- Carries a motor's rotor inside an oil-filled housing and a propeller outside it, in the sea.
- Six are needed a year.
- Positions along the axis, in mm aft of the front bearing's forward face:
  - 0 to 9: ball bearing, bore 15
  - 33 to 137: rotor, bore 30, bonded on from the front
  - 165 to 189: two ball bearings, bore 20, pressed on from aft
  - 189 to 216: seal sleeve, bore 20.05
  - 216 to 270: propeller hub, bore 20, with a 6 x 6 x 32 parallel key centred at 243
  - 270 to 293: 3 mm washer and M16 lock nut
- The housing leaves a 36 mm bore just ahead of the two aft bearings.
- Torque 13 N m, 26 N m at peak; 750 rpm; thrust up to 500 N either way.

Everything must slide on from one end or the other, so the diameters fall both ways from a 36 mm collar at 137 to 141 mm. The rotor seats against its front on a 29.96 mm land. Forward of that the shaft drops to 20 and then 15 mm; aft it steps to 26, 20 and 16 mm, and the 26 mm step locates the aft bearings.

At peak torque the 20 mm section sees 16 x 26,000 / (π x 20³) = 17 MPa, so the bearings and the key set its size, not strength. Stainless 316 suits the wet end.

It is turned against the tailstock. The journals are ground to 15.01 and 20.01 mm for a light press fit. Behind the aft bearings the shaft tapers to 19.96 mm, so sleeve and hub slide on. The keyway is milled 3.5 mm deep. A 4 mm undercut ahead of the M16 thread gives the threading tool its run-out.

The model, in build123d:

```python
"""Propeller shaft. Z runs aft, and the front bearing's forward face, from which the brief measures, lies at z = -73."""

from typing import NamedTuple
from build123d import *

BOOM_R = 84
SHELL_BUSH_D, SHELL_BUSH_L, SHELL_BUSH_RIM, SHELL_BUSH_FLANGE = 10, 8.9, 2, 20
MAST_D = 60
MAST_WALL = 5
HEAD_D = 64
HEAD_H = 52
HEAD_BORE = 36
THRUSTER_D = 110
THRUSTER_FORE = -76
THRUSTER_AFT = 124
FLANGE_Z = -60
COLLAR_D, COLLAR_Z = 154, (FLANGE_Z + 4, FLANGE_Z + 22)
COLLAR_CONE = (-30, 62)
COLLAR_END_D = 112
COLLAR_NECK = 106
FRONT_CAP_T = 26
STATOR_D = 90
STATOR_Z = (-38, 62)
ROTOR_BORE = 30
FRONT_BEARING_Z, MAIN_BEARING_Z, SEAL_CAP_END, SLEEVE_D = -73, (92, 104), 140, 25
MAIN_SEAT, FRONT_SEAT, END_PLAY = 42.01, 32.01, 0.1  # H7: the outer rings slide in
WAVE_WASHER = (26.4, 31.6, 0.4, 1.6)  # bore, outside, sheet and working height; it is 3 high when free, and preloads the floating front bearing
SEAL_SEAT = 7.3
THRUSTER_SEAL = (SLEEVE_D, 35)
OUTPUT_SEAL = (35, 47)
SEAL_SHOULDER = SEAL_CAP_END - 4  # the oil presses the seal against it
SHAFT_D, HUB_D, HUB_Z, KEY_W, KEY_L, KEY_DEPTH = 20, 66, (143, 197), 6, 32, 3.5
HUB_MID, FRONT_JOURNAL, MAIN_JOURNAL = sum(HUB_Z) / 2, 15.01, SHAFT_D + 0.01  # journals ground to k5
ACTUATOR_D, ACTUATOR_NECK, ACTUATOR_REAR, ACTUATOR_RIM, ACTUATOR_FACE = 120, 96, -94, 43, 59
NOSE_D = 54
NOSE_END = 71
OUTPUT_D = 32
OUTPUT_END = 214
OUTPUT_BUSH = (OUTPUT_SEAL[0], 39, 26, 47, 2)  # bore, outside, length, flange and its thickness
OUTPUT_JOURNAL, OUTPUT_SPIGOT, OUTPUT_CONE = OUTPUT_SEAL[0] - 0.04, OUTPUT_D - 0.04, (NOSE_END + 3, NOSE_END + 9)  # the output seal's lip passes the spigot and rides up the cone
OUTPUT_SEAL_Z = ACTUATOR_RIM - 12 + SEAL_SEAT
SERVO_Z = -46
REDUCER_IN = -31.5
REDUCER_OUT = 19
REAR_FLOOR = -82
ENCODER_ROD_D, ENCODER_ROD_END = 10, REDUCER_OUT + 15
CUT = Mode.SUBTRACT


class Turning(NamedTuple):
    """Outside and inside as (diameter, z) with z rising, grooves as (root diameter, z, width), a thread as (d, z from, z to)."""
    outside: list
    inside: list = ()
    grooves: tuple = ()
    thread: tuple = ()


def steps(z, *rows):
    """An outline from z on. Each row is a diameter, or the two of a cone, and the z at which it ends."""
    points = []
    for *diameters, end in rows:
        points += [(diameters[0], z), (diameters[-1], end)]
        z = end
    return [point for k, point in enumerate(points) if not k or point != points[k - 1]]


def chamfered(points, hand, size=0.6):
    """The outline with a lead-in on every outer corner; hand is 1 outside and -1 in a bore."""
    rim = [(points[0][0] - 20 * hand, points[0][1]), *points, (points[-1][0] - 20 * hand, points[-1][1])]
    result = []
    for (d0, z0), (d, z), (d1, z1) in zip(rim, rim[1:], rim[2:]):
        if d and z0 == z and hand * (d - d0) > 3 * size and d1 == d:
            result += [(d - 2 * size * hand, z), (d, z + size)]
        elif d and z1 == z and hand * (d - d1) > 3 * size and d0 == d:
            result += [(d, z - size), (d - 2 * size * hand, z)]
        else:
            result.append((d, z))
    return result


BEARING_END, FRONT_CAP_FACE = MAIN_BEARING_Z[1] + 12, THRUSTER_FORE - FRONT_CAP_T
TURNINGS = {
    "Thruster housing": Turning(
        steps(THRUSTER_FORE, (THRUSTER_D - 0.1, FLANGE_Z), (2 * BOOM_R, COLLAR_Z[0]), (COLLAR_D - 0.1, COLLAR_Z[1]), (COLLAR_NECK - 0.1, COLLAR_CONE[1]),
              (COLLAR_NECK - 0.1, 78, THRUSTER_AFT)),
        steps(THRUSTER_FORE, (STATOR_D + 0.05, STATOR_Z[1]), (STATOR_D - 3.5, 79), (36, MAIN_BEARING_Z[0]), (MAIN_SEAT, THRUSTER_AFT - 3.3), (46, THRUSTER_AFT))),
    "Thruster front cap": Turning(
        steps(FRONT_CAP_FACE, (THRUSTER_D - 0.5, THRUSTER_FORE), (STATOR_D - 0.05, FRONT_BEARING_Z + 9)),
        steps(FRONT_CAP_FACE, (0, FRONT_BEARING_Z - 4), (26, FRONT_BEARING_Z - WAVE_WASHER[-1]), (FRONT_SEAT, FRONT_BEARING_Z + 9)),
        ((STATOR_D - 4, THRUSTER_FORE + 4, 3.15),)),
    "Seal cap": Turning(
        steps(BEARING_END + END_PLAY, (41.9, THRUSTER_AFT), (78, 70, SEAL_CAP_END)),
        steps(BEARING_END + END_PLAY, (36, SEAL_SHOULDER - SEAL_SEAT - 1.5), (36, THRUSTER_SEAL[1], SEAL_SHOULDER - SEAL_SEAT), (THRUSTER_SEAL[1], SEAL_SHOULDER), (28, SEAL_CAP_END))),
    "Propeller shaft": Turning(
        steps(FRONT_BEARING_Z, (FRONT_JOURNAL, FRONT_BEARING_Z + 9), (20, STATOR_Z[0] - 4), (ROTOR_BORE - 0.04, STATOR_Z[1] + 2), (36, STATOR_Z[1] + 6), (26, MAIN_BEARING_Z[0]),
              (MAIN_JOURNAL, BEARING_END), (MAIN_JOURNAL, SHAFT_D - 0.04, BEARING_END + 2), (SHAFT_D - 0.04, HUB_Z[1] - 2), (16, HUB_Z[1] + 24)),
        grooves=((13, HUB_Z[1] - 2, 4),), thread=(16, HUB_Z[1] + 2, HUB_Z[1] + 24)),
    "Seal sleeve": Turning(steps(BEARING_END, (SLEEVE_D, HUB_Z[0])), steps(BEARING_END, (SHAFT_D + 0.05, HUB_Z[0]))),
    "Propeller hub": Turning(steps(HUB_Z[0], (HUB_D, HUB_Z[1])), steps(HUB_Z[0], (SHAFT_D, HUB_Z[1]))),
    "Guard collar": Turning(
        steps(COLLAR_Z[0], (2 * BOOM_R, COLLAR_CONE[0]), (2 * BOOM_R, COLLAR_END_D, COLLAR_CONE[1])),
        steps(COLLAR_Z[0], (COLLAR_D + 0.1, COLLAR_Z[1] + 0.5), (COLLAR_NECK + 0.1, COLLAR_CONE[1]))),
    "Shell bush": Turning(steps(-SHELL_BUSH_L, (SHELL_BUSH_D, -SHELL_BUSH_RIM), (SHELL_BUSH_FLANGE, 0))),
    "Actuator housing": Turning(
        steps(ACTUATOR_REAR, (ACTUATOR_NECK, -14), (ACTUATOR_D, ACTUATOR_RIM)), steps(ACTUATOR_REAR, (70.05, SERVO_Z), (67, -27), (74.03, 0), (100, ACTUATOR_RIM))),
    "Output cap": Turning(
        steps(ACTUATOR_RIM - 12, (99.92, ACTUATOR_RIM), (ACTUATOR_D, ACTUATOR_FACE), (NOSE_D - 0.1, NOSE_END)),
        steps(ACTUATOR_RIM - 12, (OUTPUT_SEAL[1], OUTPUT_SEAL_Z), (OUTPUT_BUSH[1], NOSE_END)), ((96, ACTUATOR_RIM - 7.5, 3.15),)),
    "Rear cap": Turning(steps(ACTUATOR_REAR - 16, (ACTUATOR_NECK, ACTUATOR_REAR), (69.95, REAR_FLOOR)), grooves=((66, ACTUATOR_REAR + 4, 3.15),)),
    "Output shaft": Turning(
        steps(REDUCER_OUT - 1.8, (30.97, REDUCER_OUT), (62, REDUCER_OUT + 7), (OUTPUT_JOURNAL, OUTPUT_CONE[0]), (OUTPUT_JOURNAL, OUTPUT_SPIGOT, OUTPUT_CONE[1]),
              (OUTPUT_SPIGOT, OUTPUT_END)),
        steps(REDUCER_OUT - 1.8, (27, REDUCER_OUT + 2), (ENCODER_ROD_D + 0.1, ENCODER_ROD_END), (0, OUTPUT_END))),
    "Rotor hub": Turning(
        steps(SERVO_Z - 12, (39.96, SERVO_Z + 2), (44, REDUCER_IN + 2.5)), steps(SERVO_Z - 12, (34.5, REDUCER_IN - 6), (21, REDUCER_IN), (34.03, REDUCER_IN + 2.5))),
    "Mast head": Turning(steps(-20, (MAST_D - 2 * MAST_WALL - 0.3, 0), (HEAD_D, HEAD_H)), steps(-20, (HEAD_BORE, HEAD_H))),
}


def rectangle_between(u0, u1, v0, v1, radius=0, mode=Mode.ADD):
    """A rectangle by its edges, in the sketch that is being drawn."""
    with Locations(((u0 + u1) / 2, (v0 + v1) / 2)):
        if radius:
            RectangleRounded(abs(u1 - u0), abs(v1 - v0), radius, mode=mode)
        else:
            Rectangle(abs(u1 - u0), abs(v1 - v0), mode=mode)


def turned_section(name):
    outside, inside, grooves, _ = TURNINGS[name]
    bore = chamfered(inside, -1) if inside else [(0, outside[0][1]), (0, outside[-1][1])]
    with BuildSketch(Plane.XZ) as section:
        Polygon(*[(d / 2, z) for d, z in chamfered(outside, 1) + bore[::-1]], align=None)
        for root, z, width in grooves:
            rectangle_between(root / 2, root / 2 + 3, z, z + width, mode=CUT)
    return section.sketch


with BuildPart() as shaft:
    revolve(turned_section("Propeller shaft"), Axis.Z)
    with BuildSketch(Plane.YZ.offset(SHAFT_D / 2 - KEY_DEPTH)):  # keyway to DIN 6885
        with Locations((0, HUB_MID)):
            SlotOverall(KEY_L + 0.1, KEY_W, rotation=90)
    extrude(amount=KEY_W, mode=CUT)

result = shaft.part
```
